The control electronics of an off-road vehicle sit in an open side bay that gets wet. Design the body of their housing. Datum: the middle of its footprint on the bay's tray; x along the vehicle, y toward the engine, z up.

- Free footprint: x from -174 to 168, y ±110.
- Held to the tray by two M6 bolts at x = 9, y = ±55, with sealing washers.
- Circuit board on four 10 mm standoffs at x = -121 and -11, y = -71 and -1.
- Three modules, 38 mm high with their standoffs, on pairs at x = -116 and -16, y = 44; x = 24 and 124, y = -40; x = 24 and 124, y = 42. Each standoff has a 4.2 mm shank.
- Eight round sockets on the engine side, M24 thread, nuts 28 mm across flats.
- A welded-on rim, 310 × 200 mm outside, carries the lid.
- IP55, vibration, -20 to +45 °C; 150 a year.

The eight sockets set the length. Their nuts measure 32.3 mm across the corners, so they stand at 33 mm pitch and fill 262 mm with their flanges. The box is 280 mm long and 170 mm wide, which leaves the rim its overhang inside the free footprint.

The sockets' middle is 68 mm up. Their nuts then end at about 52 mm, above the 38 mm modules, and the leads run over them. A height of 100 mm leaves room over the sockets.

I make it from one blank of 3 mm 5052 aluminium: a floor with four walls folded up, and the corners welded shut together with the rim. That leaves no seam to gasket below the lid.

The floor's only openings are two 6.6 mm bolt holes under sealing washers and ten 4.2 mm holes, which the standoffs' shanks fill. Socket holes are 24.4 mm.

The model, in CadQuery:

```python
"""Electronics box. Its corners are welded shut with the rim, and drawn as they leave the brake"""

import math
import cadquery as cq

SOCKET_HOLE = 24.4
BOX_SIZE = (280, 170, 100)
BOX_T = 3
BOX_BOLTS = [(9, -55), (9, 55)]
STANDOFF_D = 4.2
BOX_SOCKETS = {name: 33 * (k - 3.5) for k, name in enumerate(("mast", "capsule", "control", "sensors", "selector", "brake", "steering", "supply"))}
SOCKET_Z = 68
BOARD_AT = (-66, -36)
BOARD_HOLES = [(x, y) for x in (-55, 55) for y in (-35, 35)]
MODULES, MODULE_EARS = {"Network switch": (-66, 44), "Steering driver": (74, -40), "Actuator driver": (74, 42)}, (-50, 50)
CLEAR = {3: 3.4, 4: 4.5, 5: 5.5, 6: 6.6, 8: 9, 10: 11, 12: 13}  # clearance holes

BEND_R = 2 * BOX_T  # outside radius; the inside radius is the sheet thickness
CORNER_GAP = 0.2  # two flanges of one piece leave a slit


def wall(reach, width, height):
    """Wall on the +X side with its bend; reach is its outer face, width the box's full size along it."""
    x, s = reach - BEND_R, math.sqrt(0.5)
    inner = BEND_R - BOX_T
    bend = (
        cq.Workplane("XZ")
        .moveTo(x, 0)
        .threePointArc((x + BEND_R * s, BEND_R - BEND_R * s), (reach, BEND_R))
        .lineTo(reach - BOX_T, BEND_R)
        .threePointArc((x + inner * s, BEND_R - inner * s), (x, BOX_T))
        .close()
        .extrude(width / 2 - BEND_R, both=True)
    )
    flange = (
        cq.Workplane("XY")
        .box(BOX_T, width - 2 * (BOX_T + CORNER_GAP), height - BEND_R, centered=(False, True, False))
        .translate((reach - BOX_T, 0, BEND_R))
    )
    return bend.union(flange)


BOARD_STANDOFFS = [(BOARD_AT[0] + x, BOARD_AT[1] + y) for x, y in BOARD_HOLES]
MODULE_STANDOFFS = [(x + ear, y) for x, y in MODULES.values() for ear in MODULE_EARS]

a, b, h = BOX_SIZE
box = cq.Workplane("XY").box(a - 2 * BEND_R, b - 2 * BEND_R, BOX_T, centered=(True, True, False))
for angle, reach, width in ((0, a / 2, b), (90, b / 2, a), (180, a / 2, b), (270, b / 2, a)):
    box = box.union(wall(reach, width, h).rotate((0, 0, 0), (0, 0, 1), angle))

bolt_holes = cq.Workplane("XY").pushPoints(BOX_BOLTS).circle(CLEAR[6] / 2).extrude(BOX_T)
standoff_holes = cq.Workplane("XY").pushPoints(BOARD_STANDOFFS + MODULE_STANDOFFS).circle(STANDOFF_D / 2).extrude(BOX_T)
socket_holes = (
    cq.Workplane("XZ", origin=(0, b / 2, 0))
    .pushPoints([(x, SOCKET_Z) for x in BOX_SOCKETS.values()])
    .circle(SOCKET_HOLE / 2)
    .extrude(BOX_T)
)

result = box.cut(bolt_holes).cut(standoff_holes).cut(socket_holes)
```
